The top of a winch is closed by a removable cover on the right and this part on the left. A junction box stands here and must stay when the cover comes off. Two a year, exposed to rain, salt and paint.

Datum: rear left corner of the winch's top; x to the right, y forward.
- End plates, 10 mm thick, at the rear and at the front, 258 overall. M4 threads at (30, 5), (56, 5) and (30, 253).
- A tie bar lies level with them from x = 0 to 36.
- Junction box, 52 × 154, from (1, 64). Three M4 screws come up through the tie bar into it, at x = 18, y = 91, 146 and 191.
- The cover's upright side stands at x = 69 and lifts straight up.
- The box and its fittings weigh under 2 kg.

The box's screws clamp it through this part to the tie bar, so the part only has to close the gap and give the box a flat seat. A plain sheet of 2 mm 5052-H32 does that with no bends.

It reaches from 0.5 to 67 mm across, which leaves 2 mm to the cover's side; the cover can lift without scraping the paint. This slot stays open, so the sheet covers the winch but does not seal it: some rain and paint mist can get in there. In length it covers both end plates, 258 mm.

Six holes of 4.5 mm take the M4 screws: three into the end plates and three for the box. The sheet therefore stays in place when the box is taken off. The two outer corners have a 6 mm radius, since hands and cables pass there.

Laser cutting makes outline and holes in one step without a tool. Powder coating protects the sheet from salt and lets paint mist be wiped off.

The part in build123d (millimetres):

```python
"""Box plate. The brief's datum, the rear left corner of the winch's top, lies at x = -163, y = -108; the underside is at z = 0."""

from build123d import *

CLEAR = {3: 3.4, 4: 4.5, 5: 5.5, 6: 6.6, 8: 9.0, 10: 11.0}
REAR_Y, FRONT_Y, PLATE_T = -108, 150, 10
WINCH_Y = (REAR_Y + FRONT_Y) / 2
LEFT_X = -163
COVER_T = 2
STEP_X = -93
LEFT_SCREW_X = -133
REAR_SCREW_X = -107
BOX_X = -136
BOX_Y = 33
BOX_SCREWS = [(-9, y) for y in (-50, 5, 50)]
DOWN = (Align.CENTER, Align.CENTER, Align.MAX)


def on(z, points):
    return [Location((x, y, z)) for x, y in points]


def drilled(places, d, depth):
    with Locations(*places):
        Cylinder(d / 2, depth, align=DOWN, mode=Mode.SUBTRACT)


PLATE_MIDDLES = (REAR_Y + PLATE_T / 2, FRONT_Y - PLATE_T / 2)
COVER_L, COVER_CORNER = FRONT_Y - REAR_Y, 6
PLATE_SCREWS = [(LEFT_SCREW_X, y) for y in PLATE_MIDDLES] + [(REAR_SCREW_X, PLATE_MIDDLES[0])]

left, right = LEFT_X + 0.5, STEP_X - 3
with BuildPart() as plate:
    with BuildSketch() as outline:
        with Locations(((left + right) / 2, WINCH_Y)):
            Rectangle(right - left, COVER_L)
        fillet(outline.vertices().group_by(Axis.X)[0], COVER_CORNER)
    extrude(amount=COVER_T)
    drilled(on(COVER_T, PLATE_SCREWS + [(BOX_X + x, BOX_Y + y) for x, y in BOX_SCREWS]), CLEAR[4], COVER_T)

result = plate.part
```
